In a hoist tower, a level 25.4 mm roof tube spans 500 mm between the axes of two side hoops and carries 670 N at its middle. This brace props the tube from the left hoop; a mirrored one props it from the right. Take the middle of the roof tube's axis as datum. The hoop is also 25.4 mm tube. Its straight leg starts 250 mm to the side, 27 mm below and 15 mm outward of the datum, and leans outward by 10 degrees as it descends. Both tubes are mild steel. The tower stands outdoors and is rolled over rough streets. Two go into each machine, 200 a year.

Half of the 670 N may come down this brace. I run it from the hoop, 97 mm below the roof tube's axis, to a point 58 mm from the tube's middle, which cuts the free span from 500 to 116 mm. The brace then rises at 27 degrees, and 335 N / 0.45 gives about 745 N along it. In 19.05 x 1 mm tube with 57 mm² of section, that is 13 MPa.

Mild steel welds to its neighbours without fuss. The piece is sawn to length, and both ends are notched with a 25.4 mm cutter so that they wrap round the tubes. The saddle at the hoop reaches to 8.4 mm from the hoop's axis, so I end the tube 8 mm from each axis, which makes the sawn length 201 mm. If it ended 11 mm from them, the lower half of the end at the hoop would stay square and stand up to 1.9 mm off, too wide a gap to weld in a 1 mm wall. Because the roof tube sits in the hoop's bend, about 11 mm inward of the straight leg's line, the two notches are turned to each other by 7 degrees, and the piece has a hand.

The part in CadQuery (millimetres):

```python
"""Left knee brace.

The finished part's origin is on the hoop's axis, 250 to the side, 97 below and 28 outward of the middle of the roof tube's axis.
Its z runs up along the brace to the roof tube, and its x is level and points outward.
"""

import math
import cadquery as cq

Y = cq.Vector(0, 1, 0)
Z = cq.Vector(0, 0, 1)


def at_height(a, b, z):
    """The point of the line a to b that is z high."""
    return a + (b - a) * ((z - a.z) / (b.z - a.z))


TUBE_D = 25.4
BRACE_D = 19.05
WALL = 1
SIDE = 250  # middle of each side frame
TUBE_R = 45
TOWER_Z, TOWER_LEAN, JUNCTION_Z, TOWER_REAR = 1638, 10, 1330, 162

# The hoop's rear top corner, and the junction below it
TOP = cq.Vector(TOWER_REAR, 0, TOWER_Z)
JUNCTION = cq.Vector(TOWER_REAR + (TOWER_Z - JUNCTION_Z) * math.tan(math.radians(TOWER_LEAN)), 0, JUNCTION_Z)

# Middle of the hoop's bend at that corner
before = cq.Vector(-1, 0, 0)
after = (JUNCTION - TOP).normalized()
inward = (before + after).normalized()
ROOF_REAR = TOP + inward * (TUBE_R / math.sin(before.getAngle(after) / 2) - TUBE_R)

start = at_height(TOP, JUNCTION, 1530) + Y * SIDE
end = ROOF_REAR + Y * 58
first = TOP - JUNCTION
second = Y
ear = 8  # the tube is sawn this far short of both axes; the saddle at the hoop reaches to 8.4

# Where the brace lies: from the line's start, z along it, x level
way = (end - start).normalized()
lying = cq.Plane(origin=start, xDir=Z.cross(way), normal=way)


def notch(point, direction, d=TUBE_D, reach=80):
    """The saddle for a tube that passes through point."""
    origin = lying.toLocalCoords(point)
    axis = lying.toLocalCoords(point + direction) - origin
    return cq.Workplane(cq.Plane(origin=origin, normal=axis)).circle(d / 2).extrude(reach, both=True)


result = (
    cq.Workplane("XY", origin=(0, 0, ear))
    .circle(BRACE_D / 2)
    .circle(BRACE_D / 2 - WALL)
    .extrude((end - start).Length - 2 * ear)
    .cut(notch(start, first))
    .cut(notch(end, second))
)
```
